- Task: a drum that joins a robot's foot to its first joint's gear and houses the drive.
- Datum: z 0 at the bench, axis vertical, angles from straight ahead; mm.
- Foot: seat z 70, spigot 135.92, 2.2 high; six M6 from below on a 118 circle from 0°, reaching z 82; 5 mm dowel at radius 59, 30°.
- Gear: flange on z 146, body 74; twelve M3 on an 84 circle from 15°, 6 deep.
- Motor housing, entered from below: flange 102 against z 134; six M4 on a 92 circle from 0°.
- Stop pin 12×45 at radius 60, 180°, standing 14 above z 146. It takes a 22 J run-on.
- Turning link above: 149 across, from z 147. A 3 mm setting pin crosses the seam at radius 74, 0°.
- M5×12 blanking screw in the side at 205°, z 81.
- Loads: 150 N m tipping, 82 N m about the axis.
- Made 400 times a year, for indoor use.

Every main surface is round about one axis, so I turn the band from thick 6061-T6 tube. That needs no pattern, and the lathe makes the gear seat and the foot's register.

- The lower ring is 18 mm high, with a 106 mm mouth. It carries the M6 threads and lets the 102 mm motor flange pass.
- Above it the bore opens to 135 mm. This leaves a 4.5 mm wall where nothing is screwed in.
- The deck from z 134 to 146 carries the gear above and the motor housing below.
- A deck of 12 mm cannot hold the stop pin, which needs 31 mm of seat. A ledge below it, bored to 103 mm, carries the metal down to z 114.
- The pin's hole goes right through, so air escapes and the pin can be driven out.
- The top lip is 149 mm across, flush with the link above.

Tipping at 150 N m loads the worst M6 with 4 × 150 / (6 × 0.118) = 850 N.

The part in CadQuery (millimetres):

```python
"""Band."""

import math
import cadquery as cq

PITCH = {3: 0.5}


def polar(radius, angle):
    return radius * math.cos(math.radians(angle)), radius * math.sin(math.radians(angle))


def bolt_circle(pcd, number, start=0):
    return [polar(pcd / 2, start + 360 * k / number) for k in range(number)]


STOP_RADIUS, STOP_ANGLE, STOP_PIN, STOP_DEPTH = 60, 180, 12, 31
MARK_D, MARK_L = 3, 4
MARK_RADIUS, MARK_ANGLE = 74, 0
GEAR_PCD, GEAR_SCREWS, GEAR_BODY = 84, 12, 74
DOWEL_L = {5: 16}

BASE_TOP = 70
BAND_D, LIP_D, LIP_T, J1_SEAT, BLANK_ANGLE, BLANK_Z = 144, 149, 8, 146, 205, 81
REGISTER_D = 136
REGISTER_H = 2
BAND_MOUTH = 106
BAND_BORE = 135
BAND_FOOT = 88
DECK_Z = 134
LEDGE_D, LEDGE_Z = 103, J1_SEAT - STOP_DEPTH - 1  # the ledge under the deck holds the stop pin
BAND_SCREWS, BAND_DOWEL, CAN_SCREWS = bolt_circle(118, 6), polar(59, 30), bolt_circle(92, 6)
BLANK = cq.Plane(origin=(*polar(BAND_D / 2 - 0.5, BLANK_ANGLE), BLANK_Z), xDir=(0, 0, 1), normal=(*polar(1, BLANK_ANGLE), 0))

# (diameter, start, end) of each step
BAND_OUTSIDE = [(BAND_D, BASE_TOP - REGISTER_H, J1_SEAT - LIP_T), (LIP_D, J1_SEAT - LIP_T, J1_SEAT)]
BAND_INSIDE = [
    (REGISTER_D, BASE_TOP - REGISTER_H, BASE_TOP),
    (BAND_MOUTH, BASE_TOP, BAND_FOOT),
    (BAND_BORE, BAND_FOOT, LEDGE_Z),
    (LEDGE_D, LEDGE_Z, DECK_Z),
    (GEAR_BODY + 0.04, DECK_Z, J1_SEAT),
]


def rods(spots, d, start, end):
    return cq.Workplane("XY", origin=(0, 0, start)).pushPoints(spots).circle(d / 2).extrude(end - start)


def stepped(steps, way):
    """The (radius, z) corners of a stepped outside (way 1) or bore (way -1), with a chamfer on each proud edge."""
    points = []
    for k, (d, start, end) in enumerate(steps):
        drops = [way * (d - steps[n][0]) / 2 if 0 <= n < len(steps) else 1 for n in (k - 1, k + 1)]
        a, b = [min(max(drop, 0), 0.3) for drop in drops]
        points += [(d / 2 - way * a, start), (d / 2, start + a), (d / 2, end - b), (d / 2 - way * b, end)]
    return [p for p, before in zip(points, [(0, math.inf)] + points) if math.dist(p, before) > 1e-6]


outside, bore = stepped(BAND_OUTSIDE, 1), stepped(BAND_INSIDE, -1)
piece = cq.Workplane("XZ").polyline(outside + bore[::-1]).close().revolve(360, (0, 0, 0), (0, 1, 0))

# gear screws
gear_screws = bolt_circle(GEAR_PCD, GEAR_SCREWS, 180 / GEAR_SCREWS)
piece = piece.cut(rods(gear_screws, 3, J1_SEAT, J1_SEAT - 7.5))
piece = piece.cut(rods(gear_screws, 3 - PITCH[3], J1_SEAT, J1_SEAT - 7.5 - 3 * PITCH[3]))

# J1 stop pin: the seat of a pressed m6 pin, reamed under size.
# The drill goes right through, so that the air leaves and the pin can be driven out.
stop_spot = polar(STOP_RADIUS, STOP_ANGLE)
piece = piece.cut(rods([stop_spot], STOP_PIN - 0.2, J1_SEAT, J1_SEAT - STOP_DEPTH - 5))
piece = piece.cut(rods([stop_spot], STOP_PIN - 0.03, J1_SEAT, J1_SEAT - STOP_DEPTH))

# J1 zero mark
run = 5
piece = piece.cut(
    cq.Workplane("XY", origin=(0, 0, J1_SEAT))
    .center(*polar(MARK_RADIUS + run / 2, MARK_ANGLE))
    .slot2D(run + MARK_D, MARK_D, MARK_ANGLE)
    .extrude(-MARK_L)
)

# base screws
piece = piece.cut(rods(BAND_SCREWS, 6, BASE_TOP, BAND_FOOT + 2.5))

# base dowel
dowel_end = BASE_TOP + DOWEL_L[5] / 2 + 1
piece = piece.cut(rods([BAND_DOWEL], 5.02, BASE_TOP, dowel_end))
piece = piece.cut(rods([BAND_DOWEL], 4.8, BASE_TOP, dowel_end + 0.8))

# motor housing screws
piece = piece.cut(rods(CAN_SCREWS, 4, J1_SEAT, DECK_Z - 2))

# blanking screw and its seat
piece = piece.cut(cq.Workplane(BLANK).circle(10 / 2).extrude(1))
piece = piece.cut(cq.Workplane(BLANK).circle(5 / 2).extrude(-21))

result = piece
```
